- Fixed body of a 50:1 strain wave gearbox for a robot joint; it also provides the internal gear.
- Heights run from the motor plate's face toward the output.
- Motor plate: 48 H7 recess, 2.5 mm deep; six M4 screws on a 71 circle, from 28.5°; pockets over the link's screw heads.
- Arm link, on the output side: 63 H7 bore; six M4 screws on the 71 circle, from -1.5°.
- Bearing ring: seats at height 20, 62 across, with a 48.5 H5 recess 2.7 deep, whose mouth holds a 1 mm O-ring against this body's face. Ten M3 screws on a 56 circle, 18° either side of every 72°, reach 8 mm down; a 3 mm dowel at 36° reaches 4.
- Flexible gear inside: 100 stub teeth, 43.78 over the tips, heights -1.5 to 6, moving 0.3 in and out. Its body is 42.3 across.
- 70 Nm torque, 64 Nm tilting; no grease may escape.
- 3,000 a year.

With the body fixed, 50:1 against 100 teeth needs 102 here. I cut them straight into a ductile iron sand casting, which saves a separate gear ring and its fit. Tips are at 43.7 and roots at 44.6, so the moving teeth engage 0.34 mm on the long axis and clear by 0.26 on the short one. The flanks are convex arcs of 1.2 mm radius. Beyond the teeth the bore opens to 46, wider than the roots, so a broach can run right through.

The flange is 8 mm thick, which gives the M4 threads nearly two diameters. At 79 across it covers M4 heads on the 71 circle. The barrel is 62, leaving 1.5 mm outside the M3 threads. A 48.49 spigot, 2.5 high, centres the bearing ring and stops 0.2 short of its recess floor. In the rear face a groove 1.15 deep squeezes a 1.5 mm O-ring by 23%.

CAD program (CadQuery, mm):

```python
"""Housing. Mounting flange, barrel and circular spline in one piece."""

import cadquery as cq
from math import acos, cos, degrees, radians, sin, tan

EDGE = 0.3  # lead-in chamfer
FINE_EDGE = 0.2
BIG_EDGE = 0.5
CORNER = 0.4  # radius at the foot of a shoulder
FIT = 0.01
DRILL_POINT = 140
PITCH = {3: 0.5, 4: 0.7, 5: 0.8}
CLEARANCE = {3: 3.4, 4: 4.5, 5: 5.3}
CUP_TEETH = 100
RING_TEETH = CUP_TEETH + 2
RING_TIP_D, RING_FOOT_D, RING_ROOT_D = 43.7, 44.4, 44.6
GAP_AT_TIP, GAP_AT_FOOT, RING_FLANK_R = 0.69, 0.26, 1.2  # a convex arc from tip to foot, then a round root
FLANGE_D, FLANGE_T = 79, 8
FLANGE_CIRCLE, FLANGE_HOLES = 71, 6  # size 17 mounting face: 6 x 4.5 and 6 x M4 on 71
FLANGE_SCREW = 4
FLANGE_CLOCK = -1.5  # first plain hole, from the x axis
FLANGE_SINK, FLANGE_TAP_SINK = 5.3, 4.4
PILOT_D, PILOT_Z = 63, 12  # size 17 mounting pilot, 63 h7
BARREL_D, HOUSING_Z = 62, 20
MOTOR_SPIGOT_D, MOTOR_SPIGOT_H = 48, 2  # for the 48 H7 recess of a motor plate
RING_SPIGOT_D, RING_SPIGOT_H = 48.5, 2.5
HOUSING_BORE = 46  # clears the flexing cup
RING_TEETH_Z = 5
REAR_GROOVE_D, REAR_GROOVE_W, REAR_GROOVE_DEPTH = 56.4, 2, 1.15  # the O-ring is stretched in, and so stays there
HOUSING_TAP_DEPTH, HOUSING_DRILL_DEPTH, RING_SCREW_SINK = 9, 10.5, 3.6
SCREW_CIRCLE, SCREW_GROUPS, SCREW_STEP = 56, 5, 18
RING_SCREW = 3
RING_SCREW_ANGLES = [360 / SCREW_GROUPS * k for k in range(SCREW_GROUPS)]
HOUSING_SCREW_ANGLES = [a + side * SCREW_STEP for a in RING_SCREW_ANGLES for side in (-1, 1)]
DOWEL_ANGLE = 2 * SCREW_STEP
DOWEL_DEPTH = 4  # in the housing
DOWEL_HOLE, DOWEL_SINK = 3.1, 3.7
HOUSING_POCKET = DOWEL_DEPTH + 1
FLEX_D = 41.72
CUP_RIM = 0.43
CUP_ROOT_R = FLEX_D / 2 + CUP_RIM


def polar(radius, angle):
    return radius * cos(radians(angle)), radius * sin(radians(angle))


def outline(corners):
    """Spells out corners (r, z), (r, z, "c", chamfer) or (r, z, "r", radius) as points (r, z, arc radius).
    An arc ends at its point, and its radius is positive where the outline turns left."""
    points = []
    for k, (r, z, *edge) in enumerate(corners):
        if not edge:
            points.append((r, z, 0))
            continue
        here = cq.Vector(r, z)
        back, on = ((cq.Vector(*corners[(k + step) % len(corners)][:2]) - here).normalized() for step in (-1, 1))
        kind, size = edge
        reach = size if kind == "c" else size / tan(acos(back.dot(on)) / 2)
        first, last = here + back * reach, here + on * reach
        points += [(first.x, first.y, 0), (last.x, last.y, 0 if kind == "c" else size if on.cross(back).z > 0 else -size)]
    return points


def half_section(corners):
    """The closed wire that a turned piece is revolved from."""
    start, *points = outline(corners)
    section = cq.Workplane("XZ").moveTo(*start[:2])
    for r, z, arc in points:
        section = section.radiusArc((r, z), -arc) if arc else section.lineTo(r, z)
    return section.close()


def blind_hole(d, depth, sink, finished_d=None, finished_depth=None):
    """A drilled hole that goes down from z = 0, tapped or reamed to finished_d over its upper part.
    Its mouth has a 90 degree countersink."""
    tip = d / 2 / tan(radians(DRILL_POINT / 2))
    top_d = finished_d or d
    mouth = [(sink / 2, 0), (top_d / 2, -(sink - top_d) / 2)]
    if finished_d:
        mouth += [(finished_d / 2, -finished_depth), (d / 2, -finished_depth)]
    return (
        cq.Workplane("XZ")
        .polyline([(0, 0), *mouth, (d / 2, -depth), (0, -depth - tip)])
        .close()
        .revolve(360, (0, 0), (0, 1))
        .val()
    )


def on_circle(diameter, angles):
    return [polar(diameter / 2, a) for a in angles]


def spaced(count, first=0):
    return [first + 360 / count * k for k in range(count)]


def copies(tool, points, z=0):
    """The tool at each of the points, at height z."""
    return cq.Workplane(origin=(0, 0, z)).pushPoints(points).eachpoint(lambda loc: tool.moved(loc), True)


def ring_gap(z, height):
    """The gap between two teeth of the internal gear, on the x axis."""
    tips, feet = ([polar(d / 2, side * degrees(gap / d)) for side in (-1, 1)] for d, gap in ((RING_TIP_D, GAP_AT_TIP), (RING_FOOT_D, GAP_AT_FOOT)))
    return (
        cq.Workplane(origin=(0, 0, z))
        .moveTo(*tips[0])
        .radiusArc(feet[0], RING_FLANK_R)
        .threePointArc((RING_ROOT_D / 2, 0), feet[1])
        .radiusArc(tips[1], RING_FLANK_R)
        .lineTo(CUP_ROOT_R, 0)
        .close()
        .extrude(height)
        .val()
    )


HOUSING_SECTION = [
    (RING_TIP_D / 2, -MOTOR_SPIGOT_H, "c", EDGE),
    ((MOTOR_SPIGOT_D - FIT) / 2, -MOTOR_SPIGOT_H, "c", EDGE),
    ((MOTOR_SPIGOT_D - FIT) / 2, 0, "r", FINE_EDGE),
    (FLANGE_D / 2, 0, "c", BIG_EDGE),
    (FLANGE_D / 2, FLANGE_T, "c", BIG_EDGE),
    ((PILOT_D - FIT) / 2, FLANGE_T, "r", CORNER),
    ((PILOT_D - FIT) / 2, PILOT_Z - (PILOT_D - BARREL_D) / 2),
    (BARREL_D / 2, PILOT_Z),
    (BARREL_D / 2, HOUSING_Z, "c", EDGE),
    ((RING_SPIGOT_D - FIT) / 2, HOUSING_Z, "r", FINE_EDGE),
    ((RING_SPIGOT_D - FIT) / 2, HOUSING_Z + RING_SPIGOT_H, "c", EDGE),
    (HOUSING_BORE / 2, HOUSING_Z + RING_SPIGOT_H, "c", EDGE),
    (HOUSING_BORE / 2, RING_TEETH_Z + (HOUSING_BORE - RING_TIP_D) / 2),
    (RING_TIP_D / 2, RING_TEETH_Z),
]
PLAIN_HOLE_ANGLES = spaced(FLANGE_HOLES, FLANGE_CLOCK)
TAPPED_HOLE_ANGLES = spaced(FLANGE_HOLES, FLANGE_CLOCK + 180 / FLANGE_HOLES)

housing = half_section(HOUSING_SECTION).revolve(360, (0, 0), (0, 1))

gap = ring_gap(-MOTOR_SPIGOT_H, MOTOR_SPIGOT_H + HOUSING_Z)
housing = housing.cut(
    cq.Workplane().polarArray(0, 0, 360, RING_TEETH).eachpoint(lambda loc: gap.moved(loc), True)
)

housing = housing.cut(
    cq.Workplane()
    .circle(REAR_GROOVE_D / 2 + REAR_GROOVE_W)
    .circle(REAR_GROOVE_D / 2)
    .extrude(REAR_GROOVE_DEPTH)
)

for d, sink, angles in ((CLEARANCE[FLANGE_SCREW], FLANGE_SINK, PLAIN_HOLE_ANGLES), (FLANGE_SCREW, FLANGE_TAP_SINK, TAPPED_HOLE_ANGLES)):
    points = on_circle(FLANGE_CIRCLE, angles)
    housing = (
        housing.copyWorkplane(cq.Workplane(origin=(0, 0, FLANGE_T)))
        .pushPoints(points)
        .cskHole(d, sink, 90, depth=FLANGE_T)
        .cut(copies(cq.Solid.makeCone(sink / 2, 0, sink / 2), points))
    )

tapped = blind_hole(RING_SCREW - PITCH[RING_SCREW], HOUSING_DRILL_DEPTH, RING_SCREW_SINK, RING_SCREW, HOUSING_TAP_DEPTH)
housing = housing.cut(copies(tapped, on_circle(SCREW_CIRCLE, HOUSING_SCREW_ANGLES), HOUSING_Z))

dowel_hole = blind_hole(DOWEL_HOLE, HOUSING_POCKET, DOWEL_SINK)
housing = housing.cut(copies(dowel_hole, on_circle(SCREW_CIRCLE, [DOWEL_ANGLE]), HOUSING_Z))

result = housing
```
